A drone holds its height by a barometer on its circuit board. The sensor's package fits within 3 mm square and stands 1 mm high. Gusts from the rotors get into the body and make the reading jump, and light on the sensor disturbs it as well. Design something that covers the sensor and calms the air, yet lets slow changes of pressure through at once.

The board's face is flat and free for at least 1.5 mm round the sensor. The next thing above it is another board, 4.4 mm over that face; nothing may bridge the two, because the lower board hangs on soft mounts. There is no load other than vibration, at 0 to 40 °C and in dry air. It is put on by hand. Quantity: 100,000 a year.

The cover has to leak slowly, so a moulded cap would need a tuned hole and a seal. Open-cell foam does both jobs by itself: it breaks up gusts, shades the sensor and passes static pressure.

I cut it from sheet with a steel-rule die, as a plain block 5 × 5 × 3 mm with 0.5 mm corners. Five millimetres leaves at least 1 mm of foam all round the package to stick to the board, within the free border. The height leaves at least 2 mm of foam over the sensor. The package lifts the foam's top by 1 mm at the most, to 4 mm, so at least 0.4 mm of air stays under the board above and nothing stiffens the soft mounts.

The block is square, so it can't be put on turned the wrong way. It needs no recess, because the foam gives way over the package. Adhesive holds it, in a frame 1 mm wide along the edge of its underside. The middle, 3 mm square, must stay bare, because adhesive there would seal the sensor's port; the tape gets that window before it is laid on the foam. The block's weight is negligible.

The model, in CadQuery:

```python
"""Barometer foam."""

import cadquery as cq

FOAM = (2.5, 2.5, 0.5)
FOAM_HIGH = 3

half_wide, half_long, r = FOAM

result = (
    cq.Workplane("XY")
    .rect(2 * half_wide, 2 * half_long)
    .extrude(FOAM_HIGH)
    .edges("|Z")
    .fillet(r)
)
```
